At the end of a robot's forearm two servos open and close a claw for drinks cans. Your part joins them to the forearm's two struts.

Datum: midway between the struts, on their centrelines and 2 mm beyond their ends; x along the claw, z across from strut to strut.
- The struts' inner faces are 76.4 mm apart. Each has two M3 holes on its centreline, 10 and 18 mm back from the datum. The claw is tilted 8° to the struts, toward -y.
- Both servos stand with their tails on the plane x = 0, centred at y 14, z ±13.5. Each tail has four M2 threads, 16 mm apart in z and 7 mm in y.
- The jaws pinch toward each other in z, and each servo can stall at 1.8 N m. Their axes lie at x 35.5, and their tips about 90 mm beyond. A can adds 1 N.

Sandy, salty air. We build two a year.

The servos need a flat face and the struts two side faces, so I fold a shallow U from laser-cut 5052 aluminium, 1.5 mm thick. Its flanges are 76.4 mm over the outside and fit between the struts.

The 8° tilt costs nothing: the M3 holes in the flanges lie on a line turned by 8°, and all folds stay square. The flanges are deeper near the web and narrow toward the back, where they only have to cover the strut.

The web is 34 mm wide, from y -9 to 25, and takes both tails with eight M2 screws. Its worst case is both jaws stalled on something hard. At the tips, 90 mm from its axis, each jaw then presses with 20 N. The web lies another 35.5 mm back, so the strip between the servos is bent with 2.5 N m. Less its holes, that strip sees about 230 MPa, above the yield of 193: as drawn, the plate stays bent after a full stall, and something hard that sits deeper in the claw bends it more. A can needs only a small part of that torque, so the jaws must have a current limit before they are first closed, set to half of stall, 0.9 N m. The strip then sees about 115 MPa with the load at the tips, and 180 with it only 30 mm from the axes.

The model, in OpenSCAD:

```openscad
// Head plate. Lies across the struts' tops, and carries the jaw servos by their tails.

$fn = 96;

SHEET = 1.5;
BEND_R = 1.5;
BEND = SHEET + BEND_R;  // outside radius of a fold
PERF_D = 4.5;
PERF_PITCH = 8;
M2_CLEAR = 2.4;
M3_CLEAR = 3.4;
DISC_SPAN = 33;
TAIL_HOLES = [for (y = [-8, 8], z = [-3.5, 3.5]) [y, z]];
FORK_PLAY = 0.4;
PAIR = 20;  // the two servos of shoulder and elbow, each from the middle
ARM_INSIDE = 2 * PAIR + DISC_SPAN;
HEAD_TILT = -8;
HEAD_BOLTS = [-10, -18];  // along the strut, from the datum 2 mm beyond its end
HEAD_INSIDE = ARM_INSIDE + FORK_PLAY;
CLAW_OFFSET = 14;
JAW_APART = 13.5;

y0 = -9;
y1 = CLAW_OFFSET + 11;
corner_r = 2;
reach = 40;  // length of the folded section, more than the flanges need
eps = 0.1;

function polar(length, angle) = length * [cos(angle), sin(angle)];

function grid(x0, x1, y0, y1, pitch = PERF_PITCH) =
    [for (y = [y0 : pitch : y1], x = [x0 : pitch : x1]) [x, y]];

module holes(spots, d) {
    for (p = spots) translate(p) circle(d = d);
}

// Side view of the flanges; runs on past the web, so that only the free corners are round.
module flange() {
    offset(r = corner_r) offset(delta = -corner_r)
        offset(r = -corner_r) offset(delta = corner_r)
            polygon([[BEND, y0], [BEND, y1], [-9, y1], [-14, 7], [-24, 5], [-24, y0]]);
}

// Sheet folded around the inside width, with the web's outer face at x = 0.
module fork_section() {
    module core() {
        translate([-reach, -HEAD_INSIDE / 2 + BEND_R])
            square([reach - BEND, HEAD_INSIDE - 2 * BEND_R]);
    }
    difference() {
        offset(r = BEND) core();
        offset(r = BEND_R) core();
    }
}

difference() {
    intersection() {
        translate([0, y1 + 1, 0]) rotate([90, 0, 0])
            linear_extrude(y1 - y0 + 2) fork_section();
        linear_extrude(HEAD_INSIDE + 4 * SHEET, center = true) flange();
    }

    // bolts to the struts, through both flanges
    linear_extrude(HEAD_INSIDE + 4 * SHEET, center = true)
        holes([for (x = HEAD_BOLTS) polar(x, -HEAD_TILT)], M3_CLEAR);

    // servo tails and perforation, through the web
    translate([-SHEET - eps, 0, 0]) rotate([90, 0, 90])
        linear_extrude(SHEET + 2 * eps) {
            holes([for (s = [1, -1], t = TAIL_HOLES) [CLAW_OFFSET + t[1], t[0] + s * JAW_APART]], M2_CLEAR);
            holes(grid(-3, -3, -24, 24), PERF_D);
        }
}
```
